We want the tool-twist shaft in a robot's wrist built up on the bench and then put in as one unit. Your part is the housing that holds its two bearings. Levels are measured from the apex of the mitre gears, along the shaft.

The wrist's aluminium body has a 30 mm bore, open toward the gears, and a seat for you at 48 mm. The seat lies in a recess 48 mm across and 9 deep, with four M3 threads on a 39 mm circle.

The ball bearings are 8 x 22 x 7 mm and lie at 23 to 30 and 45 to 52. Their inner rings are pressed on the shaft against an 11 mm collar, so the outer rings must be free to slide. The gear pushes with only some tens of newtons, but its position governs the mesh. Speed is up to 4,200 rpm. Annual need: 300.

Turned from C45 bar and blackened, the cartridge is a flanged bush 29 mm long. Steel keeps the bearing seats true through repeated fitting.

Its body is 29.96 mm across and slides into the 30 mm bore, which centres the shaft on the gears. The flange is 47 mm across and 4 thick, and fits the recess with room for the M3 heads. It rests on the seat at 48 mm and so fixes the gear's level.

Each end has a 22.01 mm seat, a sliding fit for the outer ring. Between them the bore narrows to 18 mm and leaves a shoulder for both rings. The shoulders are 14.9 mm apart and the bearings 15, so the shaft has 0.1 mm of end play there, and heat can't jam it. The C3 bearings' own play adds about as much again, so the gear can move some 0.2 mm in all. Set the mesh with the shaft pushed toward the apex, so that it can't bind; when the shaft moves back, the teeth gain 2 x 0.2 x sin 45° x tan 20° = 0.1 mm of backlash.

Because the bearings go in from opposite ends, they trap the cartridge on the shaft, and no retaining rings are needed.

The part in OpenSCAD (millimetres):

```openscad
// J6 cartridge. z = 0 is the apex of the mitre gears, and the levels run toward -Z: the seat at 48 mm is z = -48.

$fn = 96;
eps = 0.5;

CLEAR_M3 = 3.4;  // ISO 273 medium
SLIP = 0.04;  // off a spigot that slides into its pilot bore
SLIDE = 0.02;
EDGE = 0.5;  // Edges are chamfered

TILT_WIDE = 60;
TILT_BEARING = [35, 47, 7];  // 6807
CARTRIDGE_D = 30;
J6_CARTRIDGE_SEAT = -48;
J6_CARTRIDGE_FLANGE = 47;
J6_CARTRIDGE_SCREWS = 39;  // diameter of the circle of four
SMALL_BEARING = [8, 22, 7];  // 608-2RS C3, whose seals hold back the gears' grease
SHOULDER = 18;
CARTRIDGE_NOSE = TILT_WIDE / 2 - TILT_BEARING[2];
J6_CARTRIDGE_END = J6_CARTRIDGE_SEAT - 4;

module blank() {
    top = -CARTRIDGE_NOSE;
    flange = J6_CARTRIDGE_FLANGE / 2;
    spigot = (CARTRIDGE_D - SLIP) / 2;
    seat = (SMALL_BEARING[1] + SLIDE / 2) / 2;
    bore = SHOULDER / 2;
    deep = SMALL_BEARING[2] + 0.05;  // the outer rings slide, and have this end play

    rotate_extrude()
        polygon([
            // outside
            [flange - EDGE, J6_CARTRIDGE_END],
            [flange, J6_CARTRIDGE_END + EDGE],
            [flange, J6_CARTRIDGE_SEAT - EDGE],
            [flange - EDGE, J6_CARTRIDGE_SEAT],
            [spigot, J6_CARTRIDGE_SEAT],
            [spigot, top - EDGE],
            [spigot - EDGE, top],
            // bearing bores
            [seat + EDGE, top],
            [seat, top - EDGE],
            [seat, top - deep],
            [bore + EDGE, top - deep],
            [bore, top - deep - EDGE],
            [bore, J6_CARTRIDGE_END + deep + EDGE],
            [bore + EDGE, J6_CARTRIDGE_END + deep],
            [seat, J6_CARTRIDGE_END + deep],
            [seat, J6_CARTRIDGE_END + EDGE],
            [seat + EDGE, J6_CARTRIDGE_END]
        ]);
}

module screws() {
    for (angle = [45 : 90 : 315])
        rotate([0, 0, angle])
            translate([J6_CARTRIDGE_SCREWS / 2, 0, J6_CARTRIDGE_END - eps])
                cylinder(d = CLEAR_M3, h = J6_CARTRIDGE_SEAT - J6_CARTRIDGE_END + 2 * eps);
}

difference() {
    blank();
    screws();
}
```
